A 30 kg delivery drone has two arm hinges at its front, held between an upper and a lower deck. This is the lower deck; 200 a year. Datum: midway between the hinges and 18.4 mm ahead of their pins, x sideways, y toward the tail.

- Two hinge forks, 60 mm high, stand on it, with leg mounts below. Each takes four M6 bolts, at x = ±134, y = -24 and 23; ±180, 23; ±175.9, -21.2.
- Two rail brackets, 30 mm wide, at x = ±153. Each has a slot 3.3 mm high that ends at y = 62, and M6 bolts at y = 39.5 and 54.5.
- A camera bracket 54 mm wide bears on the underside from y = -88 to 15, with M4 screws from below at x = ±17, y = -30 and 5. Its lead needs a 12 mm grommet at (0, -50).
- At full thrust each arm bends its fork with 265 N m, and turns twist the frame.
- Outdoors, in rain. Every gram counts.

The two decks share each fork's 265 N m as a couple. With 3 mm plates their middles are 63 mm apart, so each carries 4.2 kN, of which about 3 kN runs across the craft. At the inner fork bolts the plate is at least 64 mm wide, less two 6.6 mm holes: 3,000 / (51 x 3) = 20 MPa at most. The other 3 kN runs aft through the ear to the rail bracket, and that is the narrowest place: 30 mm less one 6.6 mm hole, or 3,000 / (23.4 x 3) = 43 MPa at most, where 6061-T6 yields at about 240. The plate is therefore sized by twist and by its corners, and I give the loaded inside corners a radius of 18 mm.

It is flat, so I cut it by laser from 6061-T6 and anodise it; no tool is needed. Two ears, 30 mm wide like the brackets, reach to y = 61.5 and enter the 3.3 mm slots with room for adhesive. The front edge runs out to y = -88 to back the camera bracket along its whole length. Three millimetres hold few turns of an M4 thread, so those four holes are 5.4 mm, for self-clinching nuts.

The part in CadQuery (millimetres):

```python
"""Front bottom plate."""

import math

import cadquery as cq

FRONT, REAR = -1, 1
HINGE_X = {FRONT: 190, REAR: 210}
ARM_ANGLE = 45
CLEAR = {3: 3.4, 4: 4.5, 5: 5.5, 6: 6.6}
FORK_FRONT = -33
CATCH = (5, -25)


def turned(point, angle):
    x, y = point
    c, s = math.cos(math.radians(angle)), math.sin(math.radians(angle))
    return x * c - y * s, x * s + y * c


FORK_BOLTS = [(-56, -24), (-56, 23), (-10, 23), turned(CATCH, -ARM_ANGLE)]
PLATE_T, PLATE_BACK, EAR_END = 3, 31, 62
PLATE_ROOT = 18  # inside corners, which carry the frame's twist in a turn
RAIL_W = 30
RAIL_X = 153
RAIL_OUT, RAIL_IN = RAIL_X + RAIL_W / 2, RAIL_X - RAIL_W / 2
BRACKET_BOLTS = (39.5, 54.5)
CLINCH_HOLE = 5.4  # for a self-clinching nut M4
SMALL_GROMMET_D = 12
CAMERA_SCREWS, CAMERA_LEAD = [(x, y) for x in (-17, 17) for y in (-30, 5)], (0, -50)
SIDES = (1, -1)


def on_fork(side, end, x, y):
    """A fork's point in its deck's coordinates."""
    return side * (HINGE_X[end] + x), -end * y


def corners_at(body, points):
    """The upright edges at the outline's points."""
    edges = body.edges("|Z").vals()
    return body.newObject(
        [min(edges, key=lambda e: (e.Center().x - x) ** 2 + (e.Center().y - y) ** 2) for x, y in points]
    )


def both_halves(points):
    return [*points, *((-x, y) for x, y in reversed(points))]


end = FRONT
edge = [(92, -88), (116, -60), (122, FORK_FRONT)]
drilled = [(CLINCH_HOLE, CAMERA_SCREWS)]
ways = [(SMALL_GROMMET_D, [CAMERA_LEAD])]

x = HINGE_X[end]
half = [*edge, (x - 14, end * -FORK_FRONT), (x + 2, end * 17), (x + 2, -end * PLATE_BACK)]
half += [
    (RAIL_OUT, -end * PLATE_BACK),
    (RAIL_OUT, -end * (EAR_END - 0.5)),
    (RAIL_IN, -end * (EAR_END - 0.5)),
    (RAIL_IN - 6, -end * PLATE_BACK),
]
roots = [edge[-1], (RAIL_OUT, -end * PLATE_BACK), (RAIL_IN - 6, -end * PLATE_BACK)]

plate = cq.Workplane("XY").polyline(both_halves(half)).close().extrude(PLATE_T)
plate = corners_at(plate, both_halves([p for p in half if p not in roots])).fillet(3)
plate = corners_at(plate, both_halves(roots)).fillet(PLATE_ROOT)

fork_bolts = [on_fork(s, end, *p) for s in SIDES for p in FORK_BOLTS]
bracket_bolts = [(s * RAIL_X, -end * y) for s in SIDES for y in BRACKET_BOLTS]
for d, points in ((CLEAR[6], fork_bolts), (CLEAR[6], bracket_bolts), *drilled, *ways):
    plate = plate.faces(">Z").workplane(origin=(0, 0, 0)).pushPoints(points).hole(d)

result = plate
```
